A small indoor quadcopter senses its height partly by air pressure. The barometer chip sits on top of the flight board, between four propellers, and their gusts would disturb its reading.

- Cover the chip so that steady pressure reaches it but gusts do not.
- The base is the flat board around the chip.
- A second circuit board lies 6 mm above and must not be touched, since it is removed and refitted.
- It must stay put through vibration and crashes.
- Practically no mass; 10,000 a year at very low cost.

Air has to get through slowly, which is what open-cell foam does: the pressure evens out through the pores while a gust is damped. A solid cap would need a vent of its own.

The pad is a plain 6 mm square, 3 mm thick. That leaves 3 mm to the board above, so refitting that board never presses on the chip. The corners are rounded to 1 mm.

It is cut from strip on a steel-rule die, one pad a stroke, which suits so simple an outline. Adhesive is applied at the rim only. Glue across the whole face would seal the pores over the chip.

CAD program (CadQuery, mm):

```python
"""Barometer foam."""

import cadquery as cq

FOAM_SIDE = 6
FOAM_T = 3
FOAM_CORNER = 1

result = (
    cq.Workplane("XY")
    .rect(FOAM_SIDE, FOAM_SIDE)
    .extrude(FOAM_T)
    .edges("|Z")
    .fillet(FOAM_CORNER)
)
```
